A small air gripper pulls coated silicon steel strip through a winding machine. Its fixed upper jaw needs a facing that holds the strip without marking the coat.

Heights count down from the floor of a groove in the upper jaw.
- Groove: 11.3 mm wide, running across the strip over the jaw's full 68 mm. The jaw's steel face is 1.5 mm down.
- Strip: 8 to 50 mm wide and 0.20 to 0.35 mm thick, centred on the jaw. Its underside runs 3.5 mm down, and it must pass freely while the gripper is open.
- Lower jaw: a flat steel pad, 54 mm wide. It rises from 4.5 mm down and could travel 5 mm.
- Closing force: 462 mm² of piston at 6 bar, 277 N.
- The strip should not slip below a pull of about 190 N.
- Needed: 30 a year.

Steel on coated steel would slip early and scratch, so the facing is polyurethane rubber. I reckon with friction of about 0.5 on the rubber and 0.2 on the steel pad: 277 N x 0.7 = 194 N. This estimate is still to be tested.

The piece is 2 mm thick in a groove 1.5 mm deep, so it stands 0.5 mm proud of the steel. The rubber meets the strip first, and can be squeezed by no more than that 0.5 mm before the steel jaw takes the rest. With the gripper open, at least 1.1 mm stays free above the strip.

It is 11 mm wide, for an easy fit in the groove, and 40 mm long. Narrow strip is thus held over its full width and 50 mm strip over four fifths of it. The groove's sides take the pull, and glue keeps the piece from falling out.

A flat shape like this is laser-cut from sheet and needs no mould.

The part in CadQuery (millimetres):

```python
"""Grip facing. z = 0 is its face toward the strip, 2 below the groove's floor, and z points up."""

import cadquery as cq

PASS = 60  # strip above the feed table
FACING, FACING_Z = (40, 11), (PASS + 1.5, PASS + 3.5)  # length and width; heights above the feed table. Polyurethane, let into the upper jaw: by estimate the gripper pulls 190 N before it slips

result = (
    cq.Workplane("XY")
    .rect(*FACING)
    .extrude(FACING_Z[1] - FACING_Z[0])
    .edges("|Z")
    .fillet(1)
)
```
